At the right front corner of a tow tug, seen from the front, something must carry the bumper and the front of the side guard from the deck above. Take x from the middle plane, y backwards from the front panel and z from the floor. The deck's underside is at z 434, with its corner at x 325, y -15. The bumper's arm has its outer face at x 319, spans z 58 to 168 and ends at y 128. The guard's inner face is at x 325. M12 bolts pass through at y 27 and 65, z 148 (guard and bumper) and z 190 (guard only). Two 8 mm pins at y 20 and 110, z 112, must hold the bumper's position exactly. Driven against a wall, the tug puts 725 N on this side at z 113, and knocks exceed that. 120 a year.

Only 6 mm lies between bumper and guard, so the post is 6 mm plate, in S235 for welding to the deck. A flat plate would be stiff against a push from the front but weak against one from the side. One fold gives it a front flange and makes it an angle.

The wall push bends it at the deck with 725 × 0.321 = 233 N m. The side flange is 220 mm long there, so the stress is about 5 MPa and the rest is reserve for knocks. Both flanges narrow downwards, as the bending does.

Below z 170 only a tab of the side flange goes on, down to z 95, to reach the lower bolts and the pins. It starts at y 5, behind the fold's radius, so the bumper lies on flat metal. Bolt holes are 13.5 mm and are cut by laser. The pin holes are drilled after welding, because they set the bumper's place. The front flange also has a 14 mm hole.

The part in CadQuery (millimetres):

```python
"""Right post."""

import cadquery as cq

PLATE = 6
BEND_R = {PLATE: 8}
CLEAR = {3: 3.4, 4: 4.5, 5: 5.5, 6: 6.6, 8: 9, 10: 11, 12: 13.5}  # ISO 273 clearance holes
HALF = 325
DECK_Z = 440
UNDER_Z = DECK_Z - PLATE
POST_Y, POST_Z, POST_TOP_X, POST_LOW_X, POST_TOP_Y, POST_LOW_Y = -15, 170, 230, 270, 205, 160
POST_HOLE = (270, 380)
BUMPER_END = 128
BUMPER_PINS, BUMPER_PIN_D, POST_TAB_Z = [(20, 112), (110, 112)], 8, 95  # they hold the bumper's place, also while the guard is off
CORNER_BOLT_Y, LOW_BOLT_Z, HIGH_BOLT_Z = (27, 65), 148, 190

r = BEND_R[PLATE]
post = (
    cq.Workplane("XY", origin=(0, 0, POST_Z))
    .moveTo(POST_TOP_X, POST_Y)
    .lineTo(HALF - PLATE - r, POST_Y)
    .tangentArcPoint((HALF, POST_Y + PLATE + r), relative=False)
    .lineTo(HALF, POST_TOP_Y)
    .lineTo(HALF - PLATE, POST_TOP_Y)
    .lineTo(HALF - PLATE, POST_Y + PLATE + r)
    .tangentArcPoint((HALF - PLATE - r, POST_Y + PLATE), relative=False)
    .lineTo(POST_TOP_X, POST_Y + PLATE)
    .close()
    .extrude(UNDER_Z - POST_Z)
)

# the front flange tapers
front_cut = (
    cq.Workplane("XZ")
    .polyline([(POST_TOP_X, UNDER_Z), (POST_TOP_X, POST_Z), (POST_LOW_X, POST_Z)])
    .close()
    .moveTo(*POST_HOLE)
    .circle(7)
    .extrude(-POST_Y)
)
side_cut = (
    cq.Workplane("YZ", origin=(HALF - PLATE, 0, 0))
    .polyline([(POST_TOP_Y, UNDER_Z), (POST_LOW_Y, POST_Z), (POST_TOP_Y, POST_Z)])
    .close()
    .extrude(PLATE)
)

# the tab that the bumper is bolted to
tab = (
    cq.Workplane("YZ", origin=(HALF - PLATE, 0, 0))
    .polyline([(5, POST_Z), (5, POST_TAB_Z), (BUMPER_END, POST_TAB_Z), (POST_LOW_Y, POST_Z)])
    .close()
    .extrude(PLATE)
    .edges(cq.selectors.NearestToPointSelector((HALF - PLATE / 2, 5, POST_TAB_Z)))
    .fillet(5)
    .edges(cq.selectors.NearestToPointSelector((HALF - PLATE / 2, BUMPER_END, POST_TAB_Z)))
    .fillet(10)
)

result = (
    post.cut(front_cut)
    .cut(side_cut)
    .union(tab)
    .copyWorkplane(cq.Workplane("YZ", origin=(HALF, 0, 0)))
    .pushPoints([(y, z) for y in CORNER_BOLT_Y for z in (LOW_BOLT_Z, HIGH_BOLT_Z)])
    .hole(CLEAR[12], 2 * PLATE)
    .copyWorkplane(cq.Workplane("YZ", origin=(HALF, 0, 0)))
    .pushPoints(BUMPER_PINS)
    .hole(BUMPER_PIN_D, 2 * PLATE)
)
```
